Please design the positive electrode of a small cell that draws current from algae juice. It lies in a plastic frame whose recess is 30.4 × 22.4 mm. The plate is bonded against a ledge 2.2 mm wide, which is open for 10 mm in the middle of each short side. There the juice runs in and out, and it washes the face inside the ledge. These openings reach down past the plate, and the whole frame stands in juice, so the plate's back, its edges and the tab get wet too. A copper mesh lies parallel to it, 1 mm away. A notch 4.4 mm wide leads out through the middle of one long side of the frame, whose outer face is 13 mm from the recess's centre. A 1 mm wire is soldered on outside, with at least 3 mm of metal to hold it. The surface must not corrode in plant juice, or the voltage drifts. Currents are microamps and there is no load beyond handling. We need nine a year.

Only the surface works electrically, so I don't need solid noble metal. I cut the plate from 0.5 mm brass and then gild it all over, with its back, edges and tab: gold meets the juice on every side, brass gives stiffness, and both take solder well. At 0.5 mm it stays flat while it is bonded, and keeps its distance from the mesh.

The outline is 30 × 22 mm, which leaves 0.2 mm all round in the recess. Inside the ledge, 26 × 18 mm of the face stays wet. A tab 4 mm wide and 6 mm long runs out through the notch. It ends 17 mm from the centre, so 4 mm stands outside the frame for the wire. The tab is one piece with the plate, so the only joint lies outside the cell, where it can be lacquered. It must be, for juice stands there too, and bare solder or copper would corrode and shift the voltage.

Nine flat pieces come off one sheet by laser, straight from the drawing. There are no bends and no holes.

The model, in build123d:

```python
"""Cell plate."""

from build123d import *

CELL_L = 30
CELL_W = 22
CELL_TAB = (4, 6)
CELL_SHEET = 0.5


def electrode(side, room=0.0):
    """The outline of a cell's plate or mesh, with its solder tab on one side. The joint is lacquered."""
    with BuildSketch() as outline:
        Rectangle(CELL_L + 2 * room, CELL_W + 2 * room)
        with Locations((0, side * (CELL_W + CELL_TAB[1]) / 2)):
            Rectangle(CELL_TAB[0] + 2 * room, CELL_TAB[1])
    return outline.sketch


outline = electrode(-1)
with BuildPart() as plate:
    extrude(outline, amount=CELL_SHEET)

result = plate.part
```
